When its collar is swung by hand, a collet indexer's spindle must turn with it one way and stay put on the way back. A sprung pawl in the collar does this. Distances are from the spindle axis.
- The collar's bore is 5.00 mm, square to the spindle, and opens at 29.5 mm. Its centreline runs 1.5 mm behind a radius, seen in the driving direction.
- The spindle has 24 hardened teeth, 6 mm wide, 29 mm to the tip and 27.1 mm to the root. The driven flank is radial; from its foot the gap's floor rises at 8°.
- A 2 mm guide pin, parallel to the spindle, crosses the bore at 34.5 mm. Its near side is 1.54 mm ahead of the centreline.
- A spring, 4.5 mm across, pushes inward from a plug at 51.6 mm and needs about 10 mm of length.
- Turning the spindle takes about 1 N m.
- Greased, with some coolant; 500 a year.

The driving face should lie flat on a radial tooth flank, but the bore runs 1.5 mm behind the radius. A flat milled 1.5 mm from the pawl's centre puts the face exactly on that radius. It pushes with about 1 N m / 28 mm = 36 N.

The flat is 9.5 mm long, so it also passes the guide pin through the whole stroke. With 0.04 mm between them, the pawl cannot turn in its bore.

The end is bevelled 15° away from the flat. At the root that is steeper than the 8° floor of the gap, so only the tip edge touches, and it reaches the root when driving. On the way back the straight floor gets steeper to the pawl, by one degree for each degree of swing. The edge slides up it for the first 15° - 8° = 7°; after that the bevel rides over the tooth's tip, until the pawl can drop into the next gap. The lift stays 29 - 27.1 = 1.9 mm, so this does no harm.

A 14 mm length leaves about 11.6 mm guided in the bore and 10.5 mm for the spring. The diameter is 4.96 mm, for free sliding. Because the tip rubs on hardened teeth at every return, the pawl is O1 tool steel, turned, milled, hardened and ground.

The part in build123d (millimetres):

```python
"""Pawl. z = 0 is its outer end, under the spring; +z points to the spindle, and +x ahead in the driving direction."""

from math import radians, tan
from build123d import *

def slope(angle):
    return tan(radians(angle))


PLAY = 0.04
UP = (Align.CENTER, Align.CENTER, Align.MIN)
PAWL_D, PAWL_L, PAWL_FLAT, PAWL_FLAT_L, PAWL_BEVEL = 5, 14, 1.5, 9.5, 15

with BuildPart() as pawl:
    Cylinder((PAWL_D - PLAY) / 2, PAWL_L, align=UP)
    with Locations((PAWL_FLAT + PAWL_D / 2, 0, PAWL_L - PAWL_FLAT_L)):
        Box(PAWL_D, PAWL_D, PAWL_L, align=UP, mode=Mode.SUBTRACT)
    split(bisect_by=Plane((PAWL_FLAT, 0, PAWL_L), z_dir=(slope(PAWL_BEVEL), 0, -1)))

result = pawl.part
```
